- Shields a drive chain from edges and debris on the floor, where it runs inside a robot's beam that is open below.
- Beam: aluminium channel, 50.8 mm wide outside and 44.4 inside, with 3.2 mm legs. Datum: the legs' lower edge (z = 0), at the point where its straight part would meet the slope ahead of it (x = 0, running rearward). That slope falls 12.7 mm over 38 mm going forward. A 12 mm radius rounds the corner, so the edge is straight only from x = 2.
- Each leg has 5.5 mm holes at x = 8 and 78, z = 5.5.
- Chain: 11.4 mm wide over its pins, its middle 3.2 mm to one side of the beam's. Its underside is at z = 5.8 at x = 0 and rises to 10.8 at x = 42, where it meets a sprocket.
- The floor is at z = -63.5; keep 50 mm free above it.
- Load: half the loaded robot set down on an edge, 410 N upward.
- Dry indoor use, chain oil. Four a year.

The chain hangs within 6 mm of the opening, so the shield has to close the channel without touching it. I mill it from acetal, which slides over an edge and does no harm if a slack chain rubs on it.

A 6.35 mm plate covers the full 50.8 mm width for 121 mm. It bears on the legs' edges, so a blow goes into the beam and not into the screws. If 410 N acts along the middle, and only the 109 mm at full thickness carry it, the bending stress is 410 x 44.4/4 over 109 x 6.35²/6, about 6.2 MPa. The plate's underside stays 57 mm above the floor.

Plate and ribs start at x = 2, where the legs' edges become straight. From x = 0 the front end would run 0.16 mm into the radius of those edges, which would keep the plate from seating flat. Square ends would stand 6.35 mm below the legs, where an edge that slides along the beam would catch, so both lower ends have a 6 mm chamfer at 45 degrees. It leaves a step of 0.35 mm.

Two ribs, 10.5 mm high, fit between the legs and take the screws. Their inner faces stand 10.5 mm from the middle, which leaves 1.6 mm beside the chain's pins on the near side. That makes each rib 11.7 mm thick, enough for M5 threads cut straight into the plastic.

The model, in CadQuery:

```python
"""Chain bumper."""

import cadquery as cq

INCH = 25.4
EIGHTH, QUARTER = 3.2, 6.35  # stock walls and plates
BEAM_W = 2 * INCH
BEAM_WAIST = 2.5 * INCH
FACE = BEAM_W / 2
TIE_Z = 69.0
BUMPER_X, BUMPER_SCREWS, BUMPER_RIB = (238.0, 361.0), (246.0, 316.0), 10.5
BUMPER_START, BUMPER_CHAMFER = 2.0, 6.0  # it starts behind the radius of the legs' edges; its lower ends let an edge slide past

end, half = BUMPER_X[1] - BUMPER_X[0], FACE - EIGHTH
length, middle = end - BUMPER_START, (BUMPER_START + end) / 2

plate = (
    cq.Workplane("XY", origin=(middle, 0, -QUARTER))
    .box(length, BEAM_W, QUARTER, centered=(True, True, False))
    .faces("<Z")
    .edges("|Y")
    .chamfer(BUMPER_CHAMFER)
)

ribs = (
    cq.Workplane("XY", origin=(middle, 0, 0))
    .rarray(1, BUMPER_RIB + half, 1, 2)
    .rect(length, half - BUMPER_RIB)
    .extrude(10.5)
)

screws = (
    cq.Workplane("XZ")
    .pushPoints([(x - BUMPER_X[0], TIE_Z - BEAM_WAIST) for x in BUMPER_SCREWS])
    .circle(5 / 2)
    .extrude(FACE, both=True)
)

result = plate.union(ribs).cut(screws)
```
